A robot arm's bolt pattern doesn't match the column it has to stand on. This piece joins the two. Angles count from one common direction.

- Below: a column head 300 mm across with six M10 threads on a 110 mm circle, from 0°. Nothing may overhang it.
- Above: the arm's foot, 202 mm across, with four M10 screws on a 180 mm circle from 45°, which reach 13 mm below it. It has two holes for 6 mm dowels on the same circle, at 90° and 270°, 8 mm deep.
- The foot covers the column's screws, so these may not stand above the upper face.
- Load: 390 N m tilting, 384 N m about the axis, 480 N down.
- This piece and then the arm are lifted into place by hand, so weight counts.
- 500 a year.

The column's screws lie under the foot, so they have to go in first and disappear. That sets the thickness. An M10 head is 10 mm high, and I sink it 11 mm. With 7 mm of metal left under the head, the plate is 18 mm thick. The foot's screws then find 13 mm of thread in it.

On the smaller circle the tilting moment puts 2 × 390 / (6 × 0.055) = 2.4 kN on the worst screw, which is light work for M10.

I turn it from a sawn disc of 6061, then drill and tap it. In aluminium it weighs 1.9 kg, and steel would make it nearly three times that. The 80 mm bore saves another quarter of a kilogram. At 240 mm across it stays inside the column's head.

Two reamed holes, 10 mm deep, hold the dowels, so the arm returns to the same place after service.

The part in build123d (millimetres):

```python
"""Adapter plate."""

import math
from functools import cache
from typing import NamedTuple
from build123d import *

PITCH = {2: 0.4, 2.5: 0.45, 3: 0.5, 4: 0.7, 5: 0.8, 6: 1, 8: 1.25, 10: 1.5}
CLEARANCE = {2: 2.4, 2.5: 2.9, 3: 3.4, 4: 4.5, 5: 5.5, 6: 6.6, 8: 9, 10: 11}
COUNTERBORE = {2.5: 5, 3: 6, 4: 8, 5: 9.5, 6: 11, 8: 14, 10: 18}
PLATE_D, PLATE_HEIGHT = 240, 18
PLATE_BORE = 80
COLUMN_CIRCLE = 110
BOLT_CIRCLE = 180
BASE_DOWEL = (6, 16)
FLIP = Rot(180, 0, 0)


def polar(r, angle):
    return r * math.cos(math.radians(angle)), r * math.sin(math.radians(angle))


def circle_of(diameter, count, z, start=0.0, down=False):
    """Places on a bolt circle; their Z looks out of the work."""
    return [Pos(*polar(diameter / 2, start + 360 * k / count), z) * (FLIP if down else Pos()) for k in range(count)]


def chamfered(corners):
    """The points of a closed half section; a corner's third number is its chamfer."""
    points = []
    for k, (r, z, *chamfer_size) in enumerate(corners):
        if not chamfer_size:
            points.append((r, z))
            continue
        for other in (corners[k - 1], corners[(k + 1) % len(corners)]):
            share = chamfer_size[0] / math.dist((r, z), other[:2])
            points.append((r + (other[0] - r) * share, z + (other[1] - z) * share))
    return points


def section(corners):
    with BuildSketch(Plane.XZ) as half:
        Polygon(*chamfered(corners), align=None)
    return half.sketch


def ring_section(bore, outside, start, end, edge=0.0):
    corners = [(bore / 2, start), (outside / 2, start), (outside / 2, end), (bore / 2, end)]
    return [(*c, edge) if edge and c[0] else c for c in corners]


class Holes(NamedTuple):
    """A pattern of like holes. Depths count from the places."""

    name: str
    places: list
    d: float
    depth: float
    through: bool = False
    tap: float = 0
    pitch: float = 0
    thread: float = 0
    counterbore: tuple = ()
    countersink: float = 0
    reamed: bool = False


def tapped(name, places, m, thread, through=False, pitch=0, depth=0):
    pitch = pitch or PITCH[m]
    return Holes(name, places, round(m - pitch, 2 if m < 3 else 1), depth or thread + (0 if through else 3 * pitch), through, m, pitch, thread)


def clearance(name, places, m, depth, sunk=0.0):
    return Holes(name, places, CLEARANCE[m], depth, True, counterbore=(COUNTERBORE[m], sunk) if sunk else ())


def drilled(patterns):
    """What the patterns take out of a piece."""
    cutters = []
    for h in patterns:
        r = h.d / 2
        wall = [(r, 1)]
        if h.tap:
            wall = [(h.tap / 2, 1), (h.tap / 2, -h.thread), (r, -h.thread)] if h.thread < h.depth else [(r := h.tap / 2, 1)]
        elif h.counterbore:
            wall = [(h.counterbore[0] / 2, 1), (h.counterbore[0] / 2, -h.counterbore[1]), (r, -h.counterbore[1])]
        elif h.countersink:
            wall = [(h.countersink / 2 + 0.2, 1), (h.countersink / 2 + 0.2, 0.2), (r, r - h.countersink / 2)]
        floor = [(r, -h.depth - 0.3), (0, -h.depth - 0.3)] if h.through else [(r, -h.depth), (0, -h.depth - 0.3 * h.d)]
        with BuildPart() as cutter:
            revolve(section([(0, 1), *wall, *floor][::-1]), Axis.Z)
        cutters += [place * cutter.part.solid() for place in h.places]
    return cutters


def adapter_plate_section():
    return ring_section(PLATE_BORE, PLATE_D, 0, PLATE_HEIGHT, 1)


def adapter_plate_holes():
    return [tapped("base bolts", circle_of(BOLT_CIRCLE, 4, PLATE_HEIGHT, 45), 10, PLATE_HEIGHT, through=True),
            Holes("dowels", circle_of(BOLT_CIRCLE, 2, PLATE_HEIGHT, 90), BASE_DOWEL[0], 10, reamed=True),
            clearance("column screws", circle_of(COLUMN_CIRCLE, 6, PLATE_HEIGHT), 10, PLATE_HEIGHT, 11)]


@cache
def make_adapter_plate():
    with BuildPart() as plate:
        revolve(section(adapter_plate_section()), Axis.Z)
        add(drilled(adapter_plate_holes()), mode=Mode.SUBTRACT)
    return plate.part


result = make_adapter_plate()
```
